- Job: seal the cover under a robot's foot to IP66, and survive being opened for service.
- Upper face, in the foot: a flat machined ledge from 70 to 85 mm diameter.
- Lower face: a flat aluminium cover, 84 mm across and 3 mm thick.
- Both share one axis, and four M3 screws on a 76 mm circle, the first at 45°, pass through the joint. Their threads are blind, and their heads have no seals of their own.
- The screws are 10 mm long and the threads 7 mm deep, so the joint can take up to 2 mm.
- Nothing stands within 3 mm inside the ledge's edge.
- Static joint, 5 to 40 °C, water jets, some grease.
- 1,000 a year.

Water can creep in past the unsealed screw heads, so the seal has to close inside each hole as well as round the rim. A flat ring does both; an O-ring would need a groove, and the ledge has little room for one beside the screws.

I take 1 mm NBR sheet, which stands grease, and squeeze it by 0.15 mm. The ring runs from 66 to 84 mm diameter with four 3.4 mm holes.

That leaves webs of 3.3 mm inside the holes and 2.3 mm outside. In 1 mm rubber both are wide enough for a steel-rule die with punches for the holes, so the ring is die-cut. The inner edge overhangs the opening by 2 mm, which keeps the web strong enough to handle. Only 1.3 mm of it bears on the ledge beside each screw; that is the place to watch in the water test.

The part in CadQuery (millimetres):

```python
"""Base gasket. Drawn free"""

import cadquery as cq

CLEARANCE = {2: 2.4, 2.5: 2.9, 3: 3.4, 4: 4.5, 5: 5.5, 6: 6.6}
ROOM_TOP_D = 66
COVER_D = 84
COVER_M = 3
COVER_SCREWS = 4
COVER_CIRCLE = 76
COVER_START = 45
GASKET_T = 1

result = (
    cq.Workplane("XY")
    .circle(COVER_D / 2)
    .circle(ROOM_TOP_D / 2)
    .polarArray(COVER_CIRCLE / 2, COVER_START, 360, COVER_SCREWS)
    .circle(CLEARANCE[COVER_M] / 2)
    .extrude(GASKET_T)
)
```
